Please design the outward-facing skin of a UAV's right tail fin. The fin is 460 mm long, with a chord of 240 at the root and 178 at the tip; its leading edge sweeps back 170. It carries up to 80 N.

Measure from the root end of the trailing edge: s outboard along it, f forward, square to it. A moving surface occupies s 24–440 and needs everything up to f 42.6. Its outer face is flat and leans 1.9° to the chord plane.

A servo, with its lugs and linkage, fills s 172–212, f 73–124. Its case comes within 0.2 mm of the fin's outer face. It hangs on a cover held by four M3 screws at s 164 and 223, f 68 and 128, and must come out with that cover. The screws thread into a 4 mm aluminium frame, glued inside this skin round the servo. The inner skin closes the other side. A tube spar and two ribs, 112 and 290 mm from the root, carry the fin's load; the ribs are glued to both skins. Expect sun and sea air. One per aircraft, 100 aircraft a year.

The servo decides this skin. With only 0.2 mm between its case and the outer face, no skin can pass over it, so I cut a window 49 × 54 mm at s 169–218, f 71–125. The servo comes out through it with at least 1.5 mm to spare. Four 3.4 mm holes round the window take the cover's screws.

The cover and the moving surface both want a flat neighbour. The rear of the skin is therefore flat at the same 1.9°, and only the front curves up to the leading edge.

The shape is shallow, about 7 mm deep at the root, so it vacuum-forms easily. I use 0.8 mm ASA for its resistance to sunlight. Spread over the fin, 80 N is only about 0.8 kPa. A router trims the outline, the window and the bay for the moving surface, whose corners have 3 mm radii.

CAD program (FreeCAD, mm):

```python
"""Starboard outer fin skin, built as the port one and mirrored.

The root lies at x = 0 and the fin runs toward -x; y runs aft from the root's leading edge, z toward the inner skin.
The brief's datum, the root end of the trailing edge, is at (0, 240, -1)."""

import math
import FreeCAD as App
import Part
from FreeCAD import Vector

M3_CLEAR = 3.4
SKIN = 0.8
TOP_SLOPE, FLAT_SLOPE, EDGE = 0.2, 0.034, 1  # the straight faces that end in the trailing edge, and half its thickness
FIN = dict(span=460, root=(0, 240), tip=(170, 348), surface=(24, 440), arm=182)
NOSE_R = 5.2
COVE = 6.4
SERVO_COVER = (-47, 22, -97, -27)
SERVO_WINDOW = (-37, 12, -89, -35)
SWEEP = math.atan2(FIN["tip"][1] - FIN["root"][1], FIN["span"])


def stations(first, last, count):
    return [first + (last - first) * k / count for k in range(count + 1)]


def rounded(points, radius):
    """A rectangle with round corners."""
    corners = []
    for k, p in enumerate(points):
        back = (points[k - 1] - p).normalize()
        ahead = (points[(k + 1) % len(points)] - p).normalize()
        middle = p + (back + ahead) * (radius * (1 - math.sqrt(0.5)))
        corners.append((p + back * radius, middle, p + ahead * radius))
    edges = []
    for k, corner in enumerate(corners):
        edges.append(Part.Arc(*corner).toShape())
        edges.append(Part.makeLine(corner[2], corners[(k + 1) % len(corners)][0]))
    return Part.Face(Part.Wire(edges))


def sizes_at(x):
    return [a + (b - a) * x / FIN["span"] for a, b in zip(FIN["root"], FIN["tip"])]


def aerofoil(x):
    """Points along the flat face of the aerofoil at station x: its curved part from the nose on, then the trailing edge."""
    lead, trail = sizes_at(x)
    chord = trail - lead
    slope = FLAT_SLOPE * math.cos(SWEEP)
    depth = EDGE + 0.78 * chord * slope

    def flat(f):
        return Vector(x, trail - f * chord, -EDGE - f * chord * slope)

    s = (Vector(x, lead, 0), Vector(x, lead, -0.8 * depth), flat(0.92), flat(0.78))
    curve = [s[0] * (1 - t) ** 3 + s[1] * (3 * t * (1 - t) ** 2) + s[2] * (3 * t * t * (1 - t)) + s[3] * t ** 3
             for t in stations(0, 1, 8)]
    return curve + [Vector(x, trail, -EDGE)]


def inside(x, inset):
    """The points of the aerofoil's face at station x, moved in by a wall."""
    here, inner, outer = aerofoil(x), aerofoil(x - 0.5), aerofoil(x + 0.5)
    moved = []
    for k, p in enumerate(here):
        if k == 0:
            along = Vector(0, 0, -1)
        elif k >= len(here) - 2:
            along = here[-1] - here[-2]
        else:
            along = here[k + 1] - here[k - 1]
        across = outer[k] - inner[k]
        normal = along.cross(across).normalize()
        moved.append(p - normal * inset + across * (normal.x * inset))
    return moved


def face_edges(points):
    spline = Part.BSplineCurve()
    spline.interpolate(Points=points[:-1], Parameters=[float(k) for k in range(len(points) - 1)])
    return [spline.toShape(), Part.makeLine(points[-2], points[-1])]


WEDGE = (math.atan(TOP_SLOPE) + math.atan(FLAT_SLOPE)) / 2  # half the angle at a trailing edge
APEX = NOSE_R / math.tan(WEDGE)  # from a hinge to where its faces would meet
SURFACE_CHORD = APEX - 2 * EDGE / (TOP_SLOPE + FLAT_SLOPE)


def hinge_at(along=0):
    """On the control surface's hinge, from its inner end: x along it, z square to the flat face."""
    on_edge = App.Placement(Vector(0, FIN["root"][1], 0), App.Rotation(Vector(0, 0, 1), math.degrees(SWEEP)))
    tilt = App.Placement(Vector(FIN["surface"][0] + along, 0, -EDGE),
                         App.Rotation(Vector(1, 0, 0), math.degrees(math.atan(FLAT_SLOPE))))
    return on_edge * tilt * App.Placement(Vector(0, -SURFACE_CHORD, NOSE_R), App.Rotation())


def from_above(place, x0, x1, y0, y1):
    corners = [place.multVec(Vector(x, y, -NOSE_R)) for x, y in ((x0, y0), (x1, y0), (x1, y1), (x0, y1))]
    return [Vector(p.x, p.y, -2.5) for p in corners]


def flat_normal():
    """Square to the flat of the skin, into the panel."""
    root, tip = aerofoil(0), aerofoil(FIN["span"])
    return (tip[-1] - root[-1]).cross(root[-1] - root[-2]).normalize()


def skin_openings():
    """The bay of the control surface and the servo's window."""
    length = FIN["surface"][1] - FIN["surface"][0]
    bay = rounded(from_above(hinge_at(), 0, length, -COVE, 70), 3)
    window = rounded(from_above(hinge_at(FIN["arm"]), *SERVO_WINDOW), 3)
    way = flat_normal()
    return [face.translated(way * -30).extrude(way * 60) for face in (bay, window)]


def cover_spots():
    x0, x1, y0, y1 = SERVO_COVER
    return [(x, y) for x in (x0 + 5, x1 - 5) for y in (y0 + 5, y1 - 5)]


def skin_holes(reach=5):
    """Drilled holes through the skin, square to it."""
    place = hinge_at(FIN["arm"])
    way = place.Rotation.multVec(Vector(0, 0, 1))
    return [Part.makeCylinder(M3_CLEAR / 2, 2 * reach, place.multVec(Vector(x, y, -NOSE_R - reach)), way)
            for x, y in cover_spots()]


def profile(x):
    outer, inner = aerofoil(x), inside(x, SKIN)
    inner_curve, inner_line = face_edges(inner)
    return Part.Wire([*face_edges(outer), Part.makeLine(outer[-1], inner[-1]),
                      inner_line, inner_curve, Part.makeLine(inner[0], outer[0])])


def make_port_outer_fin_skin():
    skin = Part.makeLoft([profile(0), profile(FIN["span"])], True, True)
    return skin.cut(skin_openings() + skin_holes())


part = make_port_outer_fin_skin()

result = part.mirror(Vector(0, 0, 0), Vector(1, 0, 0))
Part.show(result)
```
